- Job: top plate of a small wooden toy car. It locks the frame together and carries a cup of salt water.
- Datum: middle of its underside; x along, y across, z up.
- Frame walls, 2.5 mm thick, meet the underside. Tabs 2.5 mm high point up: 10 mm long along x at (−36, 19.5) and (36, ±19.5); 8 mm long along y at (±19, ±19.5). An upright 24 mm wide rises at (−36, −19.5).
- The lengthwise walls have screw slots in their top edges at (0, ±19.5), for 2 mm screws.
- Motor: 24.6 mm across, lying along y from −18.25 to −5.95, axis at x −36, z 9.9. It is lowered in after this plate is on.
- Gear: 25.7 mm across, 2 mm wide, axis at x −36, z −5, middle at y −26.35, floating 0.4 mm each way.
- Cup base: 52 mm across, centred at (24, 0).
- Tyres begin at y ±34.6. Length at most 125 mm.
- Load: a child's hand, 50 N. 30,000 a year.

The plate is mostly a pattern of openings that must agree with one another, so I cut it in one pass by laser from 2.5 mm plywood. That thickness brings the tabs flush with the top.

Each tab has 0.2 mm of play in its slot, in length and width. The two screw holes are 2.2 mm.

At the top face the motor is 19.7 mm wide, so a 21 mm window lets it sink in. The window ends 0.5 mm behind the can.

The gear rises through a closed slot of 27 × 3.6 mm, which leaves 0.4 mm beside the teeth at the end of their float. This slot sets the width: at 62 mm, a strip of 2.85 mm remains outside it.

The length of 105 mm holds the whole cup base, which ends at x = 50. The corners are rounded to 3 mm for small hands.

The model, in CadQuery:

```python
"""Deck."""

import cadquery as cq

PLY = 2.5
SLOT_PLAY = 0.2  # of every tab in its slot
DECK_L, DECK_W, DECK_R = 105, 62, 3
STUB_W, STUB_H, STUB_PITCH = 1, 0.3, 31  # left on the deck's ends by the three bridges that held it in its sheet; the beam goes round them
WHEELBASE = 72
RAIL_PITCH = 39
RAIL_TAB = 10
CROSS_PITCH = 38
CROSS_TAB = 8
UPRIGHT_W = 24
RELIEF_L, RELIEF_W = 3, 0.5  # at both ends of the upright's slot in the deck
WINDOW_W, WINDOW_PLAY = 21, 0.5  # the motor sinks into the deck here
GEAR_SLOT_L, GEAR_SLOT_W = 27, 3.6
SCREW_HOLE = 2.2
AXLE_L = 84
SIDE_PLAY = 0.4  # at each rail, with the wheels pushed home
HUB_BORE_L = 6.5
HUB_Z = 0.5
GEAR_W = 2
GEAR_HUB_H = 0.3
MOTOR_L = 12.3
AXLE_X = (-WHEELBASE / 2, WHEELBASE / 2)  # driven, free
RAIL_Y = (-RAIL_PITCH / 2, RAIL_PITCH / 2)
MOTOR_X = AXLE_X[0]
WHEEL_Y = AXLE_L / 2 - HUB_BORE_L - HUB_Z
SLEEVE_Y = RAIL_PITCH / 2 + PLY / 2 + SIDE_PLAY
SLEEVE_L = WHEEL_Y + HUB_Z - SLEEVE_Y
GEAR_Y = SLEEVE_L + GEAR_HUB_H + GEAR_W / 2 - AXLE_L / 2  # one sleeve's length from the axle's end

slot = PLY + SLOT_PLAY
window_l = PLY / 2 + MOTOR_L + WINDOW_PLAY
relief_l = slot / 2 + RELIEF_W
relief_x = (UPRIGHT_W + SLOT_PLAY - RELIEF_L) / 2

deck = (
    cq.Workplane("XY")
    .box(DECK_L, DECK_W, PLY, centered=(True, True, False))
    .edges("|Z")
    .fillet(DECK_R)
)
deck = (
    deck.union(
        cq.Workplane("XY")
        .pushPoints([(-DECK_L / 2, 0), (DECK_L / 2, -STUB_PITCH / 2), (DECK_L / 2, STUB_PITCH / 2)])
        .rect(2 * STUB_H, STUB_W)
        .extrude(PLY)
    )
    .cut(
        cq.Workplane("XY")
        .pushPoints([(AXLE_X[0], RAIL_Y[1])] + [(AXLE_X[1], y) for y in RAIL_Y])
        .rect(RAIL_TAB + SLOT_PLAY, slot)
        .extrude(PLY)
    )
    .cut(
        cq.Workplane("XY")
        .rarray(CROSS_PITCH, RAIL_PITCH, 2, 2)
        .rect(slot, CROSS_TAB + SLOT_PLAY)
        .extrude(PLY)
    )
    .cut(
        cq.Workplane("XY")
        .center(MOTOR_X, RAIL_Y[0])
        .rect(UPRIGHT_W + SLOT_PLAY, slot)
        .extrude(PLY)
    )
    .cut(
        cq.Workplane("XY")
        .center(MOTOR_X, RAIL_Y[0] + window_l / 2)
        .rect(WINDOW_W, window_l)
        .extrude(PLY)
    )
    .cut(
        cq.Workplane("XY")
        .center(MOTOR_X, RAIL_Y[0] - relief_l / 2)
        .pushPoints([(-relief_x, 0), (relief_x, 0)])
        .rect(RELIEF_L, relief_l)
        .extrude(PLY)
    )
    .cut(
        cq.Workplane("XY")
        .center(MOTOR_X, GEAR_Y)
        .rect(GEAR_SLOT_L, GEAR_SLOT_W)
        .extrude(PLY)
    )
    .cut(
        cq.Workplane("XY")
        .pushPoints([(0, y) for y in RAIL_Y])
        .circle(SCREW_HOLE / 2)
        .extrude(PLY)
    )
)

result = deck
```
